When a shifter's cable is slack, its spool must still run back by itself. A torsion spring does this; 300,000 a year.

- Space: a ring-shaped recess in the spool, 6.3 to 10.2 mm from the axis. A fixed steel plate lies 3.5 mm above the recess floor.
- Anchors, with the spool at rest, angles anticlockwise from above: a 1.2 mm hole through the recess floor, 9.4 mm out at 52 degrees; a 1.5 mm hole in the plate, 9.4 mm out at 279 degrees.
- Depth for the hooks: 1.7 mm below the floor, 1.5 mm into the plate.
- In use the spool turns up to 78 degrees clockwise; the spring must drive it back anticlockwise.
- Torque at rest must beat up to 6 N mm of drag.
- Greased, but damp can get in. 50,000 shifts.

The room is wide but flat, so the spring has few turns of thin wire at a large radius: 0.7 mm stainless 301, about 3.6 turns, wound on a CNC coiler and stress relieved.

The coil's mean radius is 9.3 mm, which leaves 0.55 mm to the recess wall. Its hand is chosen so that winding the spool closes the coil, away from that wall; the hub is far enough inside.

Stiffness is 185,000 × 0.7⁴ / (64 × 18.6 × 3.58) = 10.4 N mm per radian. A preload of 70 degrees gives 12.7 N mm by this formula. The short legs and their contacts take some of it, and the estimate is 9.5 N mm, still above the drag. Fully wound, the wire sees an estimated 1190 MPa. Both figures need testing on samples.

Each end turns into a short upright hook, one down into the spool and one up into the plate, so assembly needs no fastener.

The model, in FreeCAD:

```python
"""Spool spring, drawn as fitted with the spool at rest; free, it has 70 degrees less wrap.

z = 0 is the wire's centre at the coil's lower end, 0.4 mm above the recess floor.
"""

import math
import FreeCAD as App
import Part
from FreeCAD import Vector

wire = 0.7
radius = 9.3
start = 60
wrap = 1290
legs = (1, 1)
hooks = (-1.6, 1.7)
COIL_GAP = 0.05

pitch = wire + COIL_GAP
height = wrap / 360 * pitch


def coil_end(angle, rise):
    """Where a leg leaves the coil: x runs along the leg, y up the spring."""
    a = math.radians(angle)
    out = Vector(math.cos(a), math.sin(a), 0)
    along = Vector(-math.sin(a), math.cos(a), 0)
    origin = Vector(radius * out.x, radius * out.y, rise)
    return App.Placement(origin, App.Rotation(along, Vector(0, 0, 1), out, "XYZ"))


def leg_edges(end, a, b, mid, c, d):
    """Line a-b, arc b-mid-c and line c-d, given in the plane of a coil end."""
    a, b, mid, c, d = [end.multVec(Vector(x, y, 0)) for x, y in (a, b, mid, c, d)]
    return [Part.makeLine(a, b), Part.Arc(b, mid, c).toShape(), Part.makeLine(c, d)]


lower = coil_end(start, 0)
upper = coil_end(start + wrap, height)
tip = lower.multVec(Vector(-legs[0], hooks[0], 0))
bend = wire * (1 - math.sqrt(0.5))

lower_leg = leg_edges(
    lower,
    (-legs[0], hooks[0]),
    (-legs[0], -wire),
    (-legs[0] + bend, -bend),
    (-legs[0] + wire, 0),
    (0, 0),
)
helix = Part.makeHelix(pitch, height, radius).rotated(Vector(0, 0, 0), Vector(0, 0, 1), start)
upper_leg = leg_edges(
    upper,
    (0, 0),
    (legs[1] - wire, 0),
    (legs[1] - bend, bend),
    (legs[1], wire),
    (legs[1], hooks[1]),
)
path = Part.Wire(lower_leg + helix.Edges + upper_leg)

profile = Part.Wire([Part.makeCircle(wire / 2, tip, Vector(0, 0, 1))])
spring = path.makePipeShell([profile], True, False, 0)

result = spring
Part.show(result)
```
